Carry a vehicle's control units, 6 kg in all, between two beams 480 mm apart. The carrier is lowered in from above.

Datum: its middle, y along the beams. Four welded hangers have feet 40 mm wide, centred at y = ±280, reaching 55 mm in from the beams and tapped M6 at x = ±205. Their 5 mm backs rise 40 mm above the feet. The welded width varies by a few millimetres. A cross web stands at y = -314.

Units, with centre and M5 foot holes from it:
- computer (110, -140): (±90, ±55)
- safety controller (120, 130): (±70, 0)
- radio (-10, 0): (±55, 0)
- sounder (-40, 220): (±36, 0)
- terminal box (-160, 180): (0, ±70)
- board case (-116, -155): (±90, ±97)

The units are screwed on from above, with no access below. Twenty a year.

With no access below, the units need threads in the tray itself. I use 5 mm S235, which gives an M5 screw a full diameter of thread without inserts. The blank is laser-cut, folded, tapped and zinc plated.

The tray is 600 mm long and 470 mm wide, so 5 mm stay free to each beam for the weldment's scatter. Its M6 holes are slots, 12.6 × 6.6 mm, lengthened across the vehicle for the same reason.

Two lips, 45 mm high, stiffen the long sides. They would strike the hangers' backs, so each corner is notched 13 mm in and 50 mm along. The lips then end 10 mm before the hangers, and the flat floor lies on their feet.

Twenty trays a year justify no tool, and two straight folds need none.

The model, in CadQuery:

```python
"""Control tray."""

import cadquery as cq

CLEAR = {3: 3.4, 4: 4.5, 5: 5.5, 6: 6.6, 8: 9, 10: 11, 12: 13.5, 16: 17.5}  # clearance holes, ISO 273 medium
BEAM_X = 280
BEAM_W = 80
BEAM_IN = BEAM_X - BEAM_W / 2
TRAY_T = 5
TRAY_LIP = 45
TRAY_ROOM = 5
TRAY_W = 2 * (BEAM_IN - TRAY_ROOM)
TRAY_NOTCH, TRAY_SCREW_X, TRAY_SLOT = (13, 50), 205, 6  # the lips stop short of the hangers
HANGER_W = 40
END_TRAY_Y, END_TRAY_L = 1900, 600
BOARD_AT = (-124, 1745)
BOARD_CASE_SHIFT = 8
BOARD_CASE_AT = (BOARD_AT[0] + BOARD_CASE_SHIFT, BOARD_AT[1])
FEET = {  # the M5 holes in the feet of each unit
    "Board case": [(x, y) for x in (-90, 90) for y in (-97, 97)],
    "Junction box": [(0, -70), (0, 70)],
    "Computer": [(x, y) for x in (-90, 90) for y in (-55, 55)],
    "Safety controller": [(-70, 0), (70, 0)],
    "Radio": [(-55, 0), (55, 0)],
    "Sounder": [(-36, 0), (36, 0)],
}
BOX_X, BOX_Y, COMPUTER_AT, SAFETY_AT, RADIO_AT, SOUNDER_AT = 160, 2080, (110, 1760), (120, 2030), (-10, 1900), (-40, 2120)
TRAYS = {  # middle y, length, and each unit with its x and y
    "Control tray": (END_TRAY_Y, END_TRAY_L, [("Computer", *COMPUTER_AT), ("Safety controller", *SAFETY_AT), ("Radio", *RADIO_AT), ("Sounder", *SOUNDER_AT), ("Junction box", -BOX_X, BOX_Y)]),
}


def tray_taps(name):
    """The M5 holes in a tray, from its middle."""
    middle, _, units = TRAYS[name]
    return [(x + u, y + v - middle) for unit, x, y in units + [("Board case", *BOARD_CASE_AT)] * (name == "Control tray") for u, v in FEET[unit]]


def tray_slots(name):
    return [(s * TRAY_SCREW_X, k * (TRAYS[name][1] - HANGER_W) / 2) for s in (-1, 1) for k in (-1, 1)]


name = "Control tray"

length = TRAYS[name][1]
inside = (
    cq.Workplane("XY", origin=(0, 0, TRAY_T))
    .box(TRAY_W - 2 * TRAY_T, length, TRAY_LIP - TRAY_T, centered=(True, True, False))
    .edges("|Y and <Z")
    .fillet(TRAY_T)
)
tray = (
    cq.Workplane("XY")
    .box(TRAY_W, length, TRAY_LIP, centered=(True, True, False))
    .edges("|Y and <Z")
    .fillet(2 * TRAY_T)
    .cut(inside)
)
notches = (
    cq.Workplane("XY")
    .rarray(TRAY_W, length, 2, 2)
    .rect(2 * TRAY_NOTCH[0], 2 * TRAY_NOTCH[1])
    .extrude(TRAY_LIP)
)
slots = (
    cq.Workplane("XY")
    .pushPoints(tray_slots(name))
    .slot2D(TRAY_SLOT + CLEAR[6], CLEAR[6])
    .extrude(TRAY_LIP)
)
taps = cq.Workplane("XY").pushPoints(tray_taps(name)).circle(5 / 2).extrude(TRAY_LIP)

result = tray.cut(notches).cut(slots).cut(taps)
```
